A toy's drive wheel ends in a nylon hexagon that sticks out of a gearbox. This part joins a soft tyre to it. Distances are from the shoulder at the hexagon's root.

- The hexagon is 3.4 mm across flats and 3.6 mm long. The shoulder is 5.2 mm across.
- The part goes on last, through an opening 8.3 mm across that reaches out to 0.9 mm.
- The silicone tyre lies between 1.2 and 3.6 mm. Over its first 1.6 mm the relaxed bore is 6.4 mm across with two flats 6.0 mm apart. Beyond that it opens to 7.8 mm.
- The tyre is fitted on the bench and must neither slip round nor come off.
- Torque reaches 2.7 mN·m. The surface it runs on pushes the tyre toward the shoulder with 0.4 N.
- A round shell encloses everything. Stay within 4.6 mm of the axis at the outer end.
- Two per toy, 400,000 a year.

The tyre is wider than the gearbox opening, so it cannot pass through with the gear. A separate hub solves this: it takes the tyre on the bench and is then pressed on from outside.

Acetal is stiff and keeps its size, which holds a press fit. The through socket is 3.37 mm across flats, 0.03 mm under the hexagon, with a chamfered mouth.

The tyre sits in a groove 1.6 mm wide and 6.8 mm across, with two flats 6.4 mm apart. It is thus stretched by 0.2 mm a side, and the flats carry the torque instead of friction alone. At least 1.25 mm of material remains between the flats and the socket.

Flanges of 7.8 mm hold the tyre on both sides and clear the opening by 0.25 mm all round. The inner one is 1.2 mm thick and takes the sideways push. The outer one is 0.8 mm and fills the tyre's recess. The groove needs two slides in the mould.

The part in FreeCAD (millimetres):

```python
"""Hub. Takes its tyre on the bench, and goes onto the hexagon once the gearbox is shut.
Its origin lies on the shoulder, with Z outward; TYRE_Y and HUB_Y count from the toy's middle."""

import math

import FreeCAD as App
import Part
from FreeCAD import Vector

LEAD_IN = 0.3
PRESS = 0.03
TYRE_Y = 10.2
TYRE_W = 2.4
GROOVE_R, GROOVE_W, GROOVE_FLATS, FLANGE_R = 3.4, 1.6, 6.4, 3.9
HUB_Y = 9
SPIGOT_AF = 3.4


def groove_outline(less=0):
    """The tyre's seat; its two flats carry the torque."""
    disc = Part.Face(Part.Wire(Part.makeCircle(GROOVE_R - less)))
    width, height = GROOVE_FLATS - 2 * less, 3 * GROOVE_R
    flats = Part.makePlane(width, height, Vector(-width / 2, -height / 2, 0))
    return disc.common(flats).Faces[0]


seat, socket = TYRE_Y - HUB_Y, (SPIGOT_AF - PRESS) / 2
top = seat + TYRE_W

hub = Part.makeCylinder(FLANGE_R, seat)
groove = groove_outline().translated(Vector(0, 0, seat)).extrude(Vector(0, 0, GROOVE_W))
flange = Part.makeCylinder(FLANGE_R, TYRE_W - GROOVE_W, Vector(0, 0, seat + GROOVE_W))
hub = hub.multiFuse([groove, flange]).removeSplitter()
rims = [e for e in hub.Edges
        if min(abs(e.CenterOfMass.z), abs(e.CenterOfMass.z - top)) < 1e-4]
hub = hub.makeChamfer(LEAD_IN, rims)

corner_r = socket / math.cos(math.radians(30))
corners = [Vector(corner_r * math.cos(math.radians(60 * i)),
                  corner_r * math.sin(math.radians(60 * i)), 0) for i in range(6)]
hexagon = Part.Face(Part.makePolygon(corners + corners[:1]))
hub = hub.cut(hexagon.extrude(Vector(0, 0, top)))
mouth = [e for e in hub.Edges
         if isinstance(e.Curve, Part.Line) and abs(e.CenterOfMass.z) < 1e-4]
hub = hub.makeChamfer(LEAD_IN, mouth)

result = hub
Part.show(result)
```
